- Middle gear of a toy's reduction drive. The same piece must serve two successive stages.
- It turns on a fixed 2 mm steel pin, between stops 6.0 mm apart.
- Datum: its driven face, 0.2 mm from the lower stop.
- Driven by a 10-tooth pinion, module 0.5, 20°, shift +0.35, at 3.1:1 and 10.13 mm centres.
- It drives a wheel of module 0.5, shift −0.35, that begins 2.4 mm from the datum. In the first place that is another of this piece, at 3.1:1 and 10.13 mm; in the second a 43-tooth wheel, 3 mm wide, at 4.3:1 and 13.13 mm.
- Speed: up to 4,000 rpm. Worst torque: 40 mN m, in the second place.
- Greased once, for life.
- 400,000 a year.

The ratios fix 31 teeth on the wheel and 10 on the pinion. Moulding both in one piece keeps them concentric and saves a joint. Acetal runs on a greased steel pin without a bush, in a 2.15 mm bore. In the first place it meshes with its own kind, which I accept for the sake of one mould.

The wheel is 2 mm wide. The pinion goes on from there to 5.6 mm, so it covers the next wheel, which ends at 5.4 mm at most, in either place and leaves 0.2 mm at each stop.

The second place sets the strength: 40 mN m at 2.5 mm is 16 N on a 3 mm face. With a form factor near 0.3 that is about 36 MPa at the root, so the pinion's teeth are thickened by a +0.35 shift and have fully rounded roots. The wheel takes the opposite shift. A three-plate mould gates it by a pin on the driven face, clear of the teeth. On a flat face a vestige of up to 0.3 mm would rub: the stops stand 0.2 mm off, and the neighbouring gears' wheels 0.4 mm, which the end play of both gears can use up. So the gate lies on the floor of a dimple 2 mm across and 0.5 mm deep, 4.5 mm from the axis, and its vestige stays at least 0.2 mm below the face.

The part in CadQuery (millimetres):

```python
"""Fast gear."""

import math
import cadquery as cq

LEAD_IN = 0.4
SHIFT, BACKLASH, PINION = 0.35, 0.08, 10
WHEEL_TEETH, MODULES = (29, 43, 31, 31), (0.7, 0.5, 0.5, 0.5)  # from the axle to the motor: 120 to 1; the teeth bear 0.5 N m at the axle, which skids the tyres under a child's weight
GEAR_W = 2
SLOW_GEAR_W = 3
GEAR_STEP = 2.4
FAST_GEAR_L = GEAR_STEP + SLOW_GEAR_W + 0.2
GEAR_PIN_D = 2
GATE_DIMPLE = (2, 0.5, 4.5)  # width, depth and distance from the axis; keeps the gate's vestige below the driven face


def slope(angle):
    return math.tan(math.radians(angle))


def polar(r, angle):
    return r * math.cos(math.radians(angle)), r * math.sin(math.radians(angle))


def toothed(teeth, module, shift, width):
    """An involute wheel of 20 degrees with fully rounded roots, and a tooth on +x."""
    pitch, step = module * teeth / 2, 360 / teeth
    base, tip, root = pitch * math.cos(math.radians(20)), pitch + module * (1 + shift), pitch - module * (1.45 - shift)
    involute = lambda r: math.degrees(math.sqrt(max(r / base, 1) ** 2 - 1) - math.acos(min(base / r, 1)))
    thick = module * (math.pi / 2 + 2 * shift * slope(20)) - BACKLASH - (0.04 if shift > 0 else 0)
    half = lambda r: math.degrees(thick / 2 / pitch) + involute(pitch) - involute(r)
    tip -= 0.06 if shift > 0 else 0  # keeps a land on a pinion's tips
    middle = (base + tip) / 2
    foot = half(base)
    neck = root + base * math.radians(step / 2 - foot)  # where the root's arc begins
    outline = cq.Workplane("XY").moveTo(*polar(base, -foot))
    for k in range(teeth):
        mid = k * step
        outline = (
            outline
            .threePointArc(polar(middle, mid - half(middle)), polar(tip, mid - half(tip)))
            .lineTo(*polar(tip, mid + half(tip)))
            .threePointArc(polar(middle, mid + half(middle)), polar(base, mid + foot))
            .lineTo(*polar(neck, mid + foot))
            .threePointArc(polar(root, mid + step / 2), polar(neck, mid + step - foot))
            .lineTo(*polar(base, mid + step - foot))
        )
    return outline.close().extrude(width)


stage = 2
width = GEAR_W
length = FAST_GEAR_L

teeth = WHEEL_TEETH[stage]
dimple_d, dimple_depth, dimple_x = GATE_DIMPLE
bore_d = GEAR_PIN_D + 0.15

wheel = toothed(teeth, MODULES[stage], -SHIFT, width)
pinion = toothed(PINION, MODULES[stage - 1], SHIFT, length - width).translate((0, 0, width))
dimple = cq.Solid.makeCone(dimple_d / 2, dimple_d / 2 - 0.05, dimple_depth, cq.Vector(dimple_x, 0, 0))

result = (
    wheel.union(pinion)
    .faces("<Z").workplane(origin=(0, 0, 0))
    .cskHole(bore_d, bore_d + 2 * LEAD_IN, 90)
    .cut(cq.Workplane(obj=dimple))  # the gate lies on its floor
)
```
